- The fixed jaw of a small spring clip that serves as a robot's hand.
- Datum: the clip's pivot; x forward, y across, z up.
- Lower grip pad: 70 mm wide, 23 mm deep, 7 mm thick, top face at z = 0, held by an M3 screw at x = 25.5.
- Moving lever: turns on a 4 mm rivet; its ears measure 23.5 mm over their outer faces.
- A 5 mm trigger rod hangs from the lever at x = 8.5 and swings forward as the jaw opens. The jaw must stop at 16°; when it is shut, only the pads may touch.
- Arm: two nearly upright 2.5 mm wires, 9 mm apart at the bolt, their front at x = −10.5, clamped by an M4 bolt at z = −17.
- Loads: 50 g held, and a 10 N sideways knock at the pad.
- Two a year, used indoors by children.

One folded sheet can carry the pad, the pivot and the wrist clamp. It is laser cut from 1.2 mm stainless steel 420, bent while soft and then hardened, which suits a springy part made in ones and twos. The laser leaves its cut edges square, and these can cut a child's finger. So they are rounded by about 0.3 mm on both faces, holes and slot included, with a fine file and a deburring tool while the blank is still flat and soft. For two a year, handwork will do.

The plate is 21 mm wide and lies under the pad. Two slender struts, 2.5 mm wide, reach about 26 mm to each side and back the pad's ends. Two ears rise to the pivot, with 4.2 mm holes and 0.55 mm of space beside the lever's ears.

At the rear a flange turns down to z = −25, with a 4.5 mm hole for the clamp bolt.

The trigger passes through a slot 5.5 mm wide, from x = 4.5 to 13.8. Its front end meets the rod at 16°; the rounding of its lower edge lets the jaw open about 0.4° further, no more than an error of 0.1 mm in the cut would. Its rear end stays 1.5 mm clear of the rod when the jaw is shut, so the pads do the stopping.

The model, in CadQuery:

```python
"""Palm. The fixed jaw. Its flange clamps the arm's wires; the slot's front end stops the trigger."""

import math
import cadquery as cq

M3_HOLE = 3.4
M4_HOLE = 4.5
M5_HOLE = 5.5
HAND_T, HAND_BEND, PAD_T = 1.2, 1.8, 7
FLANGE_X, CLAMP_Z, FLANGE_FOOT = -10.5, -17, -25
PALM_W = 21
PALM_FRONT = 32
EAR_R = 6
RIVET_HOLE = 4.2
TRIGGER_X = 8.5
TRIGGER_D = 5
JAW_OPEN = 16
TRIGGER_FREE = TRIGGER_X - TRIGGER_D / 2 - 1.5  # the slot's rear end leaves the pads to stop the jaw
TRIGGER_STOP = (TRIGGER_X + TRIGGER_D / 2 + (PAD_T + HAND_T) * math.sin(math.radians(JAW_OPEN))) / math.cos(math.radians(JAW_OPEN))
STRUT_W, STRUT_ROOT, STRUT_TIP = 2.5, (12, 7), (17.5, 25)
PAD_X = 25.5
JAW_CORNER = 3

OUTER_BEND = HAND_BEND + HAND_T


def struts():
    """The two slender arms of a jaw that back the ends of its pad."""
    (ax, ay), (bx, by) = STRUT_ROOT, STRUT_TIP
    length = math.hypot(bx - ax, by - ay) + STRUT_W
    angle = math.degrees(math.atan2(by - ay, bx - ax))
    strut = (
        cq.Workplane("XY", origin=(0, 0, -PAD_T))
        .center((ax + bx) / 2, (ay + by) / 2)
        .slot2D(length, STRUT_W, angle)
        .extrude(-HAND_T)
    )
    return strut.union(strut.mirror("XZ"))


def ears(width):
    """Two ears bent from the edges of a jaw toward the rivet."""

    def block(bend, bottom):
        return (
            cq.Workplane("XY", origin=(0, 0, bottom))
            .box(4 * EAR_R, width + 2 * bend, 2 * EAR_R - bottom, centered=(True, True, False))
            .edges("|X and <Z")
            .fillet(bend)
        )

    channel = block(OUTER_BEND, -PAD_T - HAND_T).cut(block(HAND_BEND, -PAD_T))
    outline = (
        cq.Workplane("XZ")
        .moveTo(-EAR_R, -2 * EAR_R)
        .lineTo(-EAR_R, 0)
        .threePointArc((0, EAR_R), (EAR_R, 0))
        .lineTo(EAR_R, -2 * EAR_R)
        .close()
        .moveTo(0, 0)
        .circle(RIVET_HOLE / 2)
        .extrude(width, both=True)
    )
    return channel.intersect(outline)


def palm_openings():
    plane = cq.Workplane("XY", origin=(0, 0, -PAD_T))
    slot = (
        plane.center((TRIGGER_FREE + TRIGGER_STOP) / 2, 0)
        .slot2D(TRIGGER_STOP - TRIGGER_FREE, M5_HOLE)
        .extrude(-HAND_T)
    )
    hole = (
        cq.Workplane("XY", origin=(PAD_X, 0, -PAD_T))
        .circle(M3_HOLE / 2)
        .extrude(-HAND_T)
    )
    return slot.union(hole)


# Cut edges are modelled square: round them by 0.3 on both faces, holes and slot included, before bending
palm = (
    cq.Workplane("XZ")
    .moveTo(FLANGE_X, FLANGE_FOOT)
    .lineTo(FLANGE_X, -PAD_T - OUTER_BEND)
    .tangentArcPoint((OUTER_BEND, OUTER_BEND))
    .lineTo(PALM_FRONT, -PAD_T)
    .lineTo(PALM_FRONT, -PAD_T - HAND_T)
    .lineTo(FLANGE_X + OUTER_BEND, -PAD_T - HAND_T)
    .tangentArcPoint((-HAND_BEND, -HAND_BEND))
    .lineTo(FLANGE_X + HAND_T, FLANGE_FOOT)
    .close()
    .extrude(PALM_W / 2, both=True)
    .edges("(|Z and >X) or (|X and <Z)")
    .fillet(JAW_CORNER)
)
clamp_hole = (
    cq.Workplane("YZ", origin=(FLANGE_X, 0, CLAMP_Z))
    .circle(M4_HOLE / 2)
    .extrude(HAND_T)
)

result = (
    palm.union(ears(PALM_W))
    .union(struts())
    .cut(palm_openings())
    .cut(clamp_hole)
)
```
